Our refrigerator door is closed by a spring that presses a sliding cam onto a fixed one. Design the sliding cam.

It moves along the hinge axis inside a square tube, 22 x 22 inside with 0.75 corner radii, which turns with the door; the slider must turn with the tube. The spring bears on its upper face through a washer 21 across, with 475 N when the door is shut and 620 N when open. Stroke: 9 mm.

The fixed cam below has a round foot 14 high and two lobes, between diameters 13.6 and 20.6. Each climbs 10 mm in 90 degrees to a rounded crest, then falls 0.6 over a 40 degree dwell. Seen from above they climb counterclockwise, the way the door opens, and with the door shut their crests point squarely at two opposite walls of the tube. With the door shut, the slider's crests must stand 80 degrees short of the fixed ones, and its upper face 39.1 above the fixed cam's underside.

It is greased once for life. 2,000 a year.

Two equal faces mesh best, so the slider repeats the fixed cam's lobes: 10 mm in 90 degrees, a rounded crest and a slightly falling dwell. The faces are level along each radius and bear over their full width, 3.5 mm at the foot and, with the casting's draft, 3.0 at the crest. Crest on crest, 310 N a lobe gives roughly 1,500 MPa of contact pressure. Soft steel would dent, so it is 42CrMo4, hardened.

Spiral faces, lobes and ribs in one small piece suit investment casting; milling them would take long.

A round foot, 14 high, carries the lobes. Four ribs, 4 wide, reach into the tube's corners and take the turning moment of about 4 N m (620 N x 10 mm per quarter turn) at the largest possible radius. They measure 21.7 across the flats, 0.3 less than the tube, with rounded tips that clear its corners. Fillets of 0.8 at their roots ease the stress. A 13.4 bore runs through.

The model, in FreeCAD:

```python
"""Closer slider, drawn upside down: its upper face, under the spring, lies at z = 0 and the lobes point up."""

import math

import FreeCAD as App
import Part
from FreeCAD import Vector

LOBE_D, LOBE_BORE, LOBE_BASE, LOBE_RISE, LOBE_FALL = 21, 13.6, 14, 10, 0.6  # the closer's two face cams
RAMP, DWELL, OVERRUN = 90, 40, 10  # degrees of each lobe, and those left when the door is shut: it closes from 85 and stays open beyond
CREST = 10  # degrees each way over which the ramp rounds into the dwell
CASE = 25
CASE_WALL = 1.5
Z = Vector(0, 0, 1)


def polar(radius, angle, z=0):
    """The point at a radius and an angle in degrees."""
    return Vector(radius * math.cos(math.radians(angle)), radius * math.sin(math.radians(angle)), z)


def over_lobe():
    """All that lies over a lobe's face. The face is level along each radius, so that the cams bear across their whole width."""
    up, down = LOBE_RISE / RAMP, LOBE_FALL / DWELL
    near, far = LOBE_BORE / 4, LOBE_BORE / 4 + LOBE_D / 2
    sections = []
    for angle in range(-RAMP - CREST, DWELL + CREST, CREST // 2):
        height = min(up * angle, -down * angle) - (up + down) * max(CREST - abs(angle), 0) ** 2 / (4 * CREST)
        low = LOBE_BASE + LOBE_RISE + height
        high = low + 2 * LOBE_RISE
        corners = [polar(near, angle, low), polar(far, angle, low), polar(far, angle, high), polar(near, angle, high)]
        sections.append(Part.makePolygon(corners + corners[:1]))
    return Part.makeLoft(sections, True, False, False, 8)


def lobes(turn=0):
    """Two lobes, each a ramp up to a rounded crest and a dwell that falls a little beyond it."""
    height = LOBE_RISE + 1
    draft = height * math.tan(math.radians(1.5))
    base = Vector(0, 0, LOBE_BASE)
    outer, inner = LOBE_D / 2 - 0.2, LOBE_BORE / 2
    ring = Part.makeCone(outer, outer - draft, height, base).cut(Part.makeCone(inner, inner + draft, height, base))
    ring.rotate(Vector(), Z, 180)  # the seam lies outside the lobe

    # The sector starts a little before the ramp, which runs out at the foot, and leans in at the end of the dwell
    start = -RAMP - CREST / 2
    corners = [base, polar(LOBE_D, start, LOBE_BASE), polar(2 * LOBE_D, (start + DWELL) / 2, LOBE_BASE),
               polar(LOBE_D, DWELL, LOBE_BASE), base]
    sector = Part.Face(Part.makePolygon(corners)).extrude(polar(draft, DWELL - 90, height))

    lobe = ring.common(sector).cut(over_lobe())
    return [lobe.rotated(Vector(), Z, turn + angle) for angle in (0, 180)]


def rib_outline(inset, z):
    """A rib from corner to corner of the case, along x, with all its sides moved in by inset."""
    side = 2 - inset
    half = (CASE - 2 * CASE_WALL - 0.3) / 2
    radius = 1 - inset
    centre = (half - 1) * math.sqrt(2)
    k = radius / math.sqrt(2)
    shoulder = (half - inset) * math.sqrt(2) - side
    edges = []
    for s in (1, -1):
        a = Vector(s * shoulder, -s * side, z)
        b = Vector(s * (centre + k), -s * k, z)
        tip = Vector(s * (centre + radius), 0, z)
        c = Vector(s * (centre + k), s * k, z)
        d = Vector(s * shoulder, s * side, z)
        e = Vector(-s * shoulder, s * side, z)
        edges += [Part.LineSegment(a, b).toShape(), Part.Arc(b, tip, c).toShape(),
                  Part.LineSegment(c, d).toShape(), Part.LineSegment(d, e).toShape()]
    return Part.Wire(edges)


rib = Part.makeLoft([rib_outline(0, 0), rib_outline(LOBE_BASE * math.tan(math.radians(0.5)), LOBE_BASE)], True, True)
foot = Part.makeCone(LOBE_D / 2 + 0.2, LOBE_D / 2, LOBE_BASE)
foot.rotate(Vector(), Z, 45)  # the seam lies within a rib
slider = foot.multiFuse([rib.rotated(Vector(), Z, angle) for angle in (45, 135)]).removeSplitter()

roots = [e for e in slider.Edges
         if 1 < e.CenterOfMass.z < LOBE_BASE - 1
         and math.hypot(e.CenterOfMass.x, e.CenterOfMass.y) < LOBE_D / 2 + 0.2]
slider = slider.makeFillet(0.8, roots)  # the ribs' roots
slider = slider.cut(Part.makeCylinder(LOBE_BORE / 2 - 0.1, LOBE_BASE))
slider = slider.multiFuse(lobes(RAMP - OVERRUN))

result = slider
Part.show(result)
```
